Design the piece that holds the front end of a model airplane's tail boom, a carbon tube of 8 mm outside and 6 mm inside, and keeps the tail upright against 0.5 N m of twist without crushing the tube; in a tail-first landing the tube also pushes down on it with about 140 N. The tube butts on the rear face of a 2 mm sheet former and has a 2.55 mm hole in its underside, 4 mm from that end; the former has two 2.9 mm holes, 8.5 mm to one side of the tube's axis and 3.8 mm above and below it. The tail must come off for repair with a hex key reaching in from below, and the yearly need is 3,000.

A plain set screw would dent the tube, so I use a split block that closes round it. It is milled from 6061, 22 x 14 x 8 mm, with an 8.02 mm bore.

A 1 mm slit runs through the bore and leaves a 2.5 mm hinge. Both M2.5 threads for the former's screws sit at the hinge end, so the far ends of the jaws stay free to move. An M2 pinch screw 7 mm beyond the axis is limited to 0.15 N m. That gives about 375 N at the screw and, by leverage, some 600 N on the tube. With friction of 0.2 the grip holds about 1 N m.

A third M2.5 thread, in the lower jaw, takes a lock screw into the tube's hole, which sets the angle. Both screws enter from below. The landing's 140 N acts 8.5 mm beside the former's screws and puts about 170 N on each, or 51 MPa in shear.

CAD program (CadQuery, mm):

```python
"""Boom clamp. Two jaws on a thin hinge, screwed to the former. The pinch screw takes up the play, at 0.15 N m.

The origin is on the tube's axis, at the former's rear face; x runs toward the left wing, y down and z aft."""

import cadquery as cq

M2 = 2
M2_CLEAR = 2.4
M25 = 2.5
LEAD_IN = 0.3
BOOM = (8, 6)
CLAMP_X, CLAMP_HALF, CLAMP_THICK, CLAMP_SCREWS, PINCH_X, SLIT, SLIT_END = (-12, 10), 7, 8, [(-8.5, -3.8), (-8.5, 3.8)], 7, 1, -9.5

CLAMP_BORE = BOOM[0] + 0.02

clamp = (
    cq.Workplane("XY")
    .box(CLAMP_X[1] - CLAMP_X[0], 2 * CLAMP_HALF, CLAMP_THICK, centered=(False, True, False))
    .translate((CLAMP_X[0], 0, 0))
    .edges("|Z").fillet(1)
    .faces(">Z").workplane(origin=(0, 0, 0)).hole(CLAMP_BORE)
    .faces(">Z").edges(cq.selectors.RadiusNthSelector(-1)).chamfer(LEAD_IN)
    .faces(">Z").workplane(origin=(0, 0, 0)).pushPoints(CLAMP_SCREWS).hole(M25)
)

slit = (
    cq.Workplane("XY")
    .box(CLAMP_X[1] - SLIT_END, SLIT, CLAMP_THICK, centered=(False, True, False))
    .translate((SLIT_END, 0, 0))
)
clamp = clamp.cut(slit)

middle = CLAMP_THICK / 2
for x, jaw, d in ((PINCH_X, 1, M2_CLEAR), (PINCH_X, -1, M2), (0, 1, M25)):
    clamp = clamp.cut(cq.Workplane("XZ", origin=(x, 0, middle)).circle(d / 2).extrude(-jaw * CLAMP_HALF))

result = clamp
```
